The lower end of an air spring is closed by a plate that is screwed to a machine stand with M8 screws at (±135, ±135) from the spring's axis. Above it, a rubber bellows 300 mm across ends in a bead 204 mm inside, 240 mm outside and 7.5 mm thick, which a ring with eight M6 threads on a 263 mm circle clamps to 6 mm, 3 mm of that in the ring; below it, a tank with a 100 mm mouth seals against the plate with an O-ring of 110 x 4 mm. Air at up to 4 bar enters by a G1/8 fitting through the stand at (0, 92), a 2.5 mm throttle must link bellows and tank, and with the air off a bumper 60 mm across stands on the plate's middle with 10.3 kN; 150 plates a year are needed.

The plate is a lid for two chambers at once, with every opening placed by what lies above and below it. It is 300 mm square and 10 mm thick. The bellows covers a 300 mm circle, so the M8 screws stand free in the corners; a round plate would need more than 390 mm to hold them.

A groove 3 mm deep takes the bead's other half. Its inner wall, 205 mm across, stretches the bead by 1 mm and so centres it. The outer wall, at 251 mm, leaves the squeezed rubber about 5 mm to spread. The ring's screws lie outside the groove and can't leak, and their heads are countersunk so that the underside stays flat.

The throttle hole is 45 mm off the axis, between the bumper and the edge of the tank's mouth. A seat 3 mm deep centres the bumper. That leaves 7 mm of steel over the tank's open mouth, so the plate's give under 10.3 kN is to be tested.

Bright S235 plate is flat enough to seal without facing. It is laser cut, milled, drilled, tapped and painted. The groove, the bumper's seat, the G1/8 thread, the throttle and the middle 200 mm of the underside, where the O-ring and the G1/8 fitting seal, are masked from the paint.

The model, in FreeCAD:

```python
"""Base plate."""

import math

import FreeCAD as App
import Part
from FreeCAD import Vector

CLEAR = {4: 4.5, 5: 5.5, 6: 6.6, 8: 9, 10: 11, 12: 13.5, 16: 18}
PORT_D = 9.73
SPRING_PLATE = 300
SPRING_PLATE_T = 10
SPRING_PLATE_R = 5
NECK_D = 216
BEAD_STRETCH = 1
BEAD_GROOVE = 3
PLY = 6
RING_CIRCLE = 263
RING_SCREWS = 8
BEAD_SEAT_D = 251
RING_SINK = 14
BUMPER_D = 60
BUMPER_SEAT = 3
PORT_AT = (0, 92)
THROTTLE_AT, THROTTLE_D = (0, -45), 2.5  # damps the air between bellows and tank
SPRING_SCREWS = [(x, y) for x in (-135, 135) for y in (-135, 135)]
BEAD_BORE = NECK_D - 2 * PLY + BEAD_STRETCH


RING_ANGLES = [math.radians((i + 0.5) * 360 / RING_SCREWS) for i in range(RING_SCREWS)]
RING_HOLES = [(RING_CIRCLE / 2 * math.cos(a), RING_CIRCLE / 2 * math.sin(a)) for a in RING_ANGLES]


def through_hole(point, diameter):
    return Part.makeCylinder(diameter / 2, SPRING_PLATE_T, Vector(*point, 0))


def make_top_plate():
    """The plate that both ends of the spring start from. At the lower end z = 0 lies on the stand; only the upper end's plate is turned over. The ring's screws are sunk into the face at z = 0; the groove centres the bead and backs it from inside."""
    plate = Part.makeBox(SPRING_PLATE, SPRING_PLATE, SPRING_PLATE_T, Vector(-SPRING_PLATE / 2, -SPRING_PLATE / 2, 0))
    corners = [e for e in plate.Edges if e.BoundBox.ZLength > SPRING_PLATE_T / 2]
    plate = plate.makeFillet(SPRING_PLATE_R, corners)
    plate = plate.cut([through_hole(p, CLEAR[8]) for p in SPRING_SCREWS])

    groove_floor = Vector(0, 0, SPRING_PLATE_T - BEAD_GROOVE)
    groove = Part.makeCylinder(BEAD_SEAT_D / 2, BEAD_GROOVE, groove_floor)
    groove = groove.cut(Part.makeCylinder(BEAD_BORE / 2, BEAD_GROOVE, groove_floor))
    plate = plate.cut(groove)

    hole_r, sink_r = CLEAR[6] / 2, RING_SINK / 2
    plate = plate.cut([through_hole(p, CLEAR[6]) for p in RING_HOLES])
    return plate.cut([Part.makeCone(sink_r, hole_r, sink_r - hole_r, Vector(x, y, 0)) for x, y in RING_HOLES])


plate = make_top_plate()
plate = plate.cut(through_hole(PORT_AT, PORT_D))
plate = plate.cut(through_hole(THROTTLE_AT, THROTTLE_D))
plate = plate.cut(Part.makeCylinder(BUMPER_D / 2, BUMPER_SEAT, Vector(0, 0, SPRING_PLATE_T - BUMPER_SEAT)))

result = plate
Part.show(result)
```
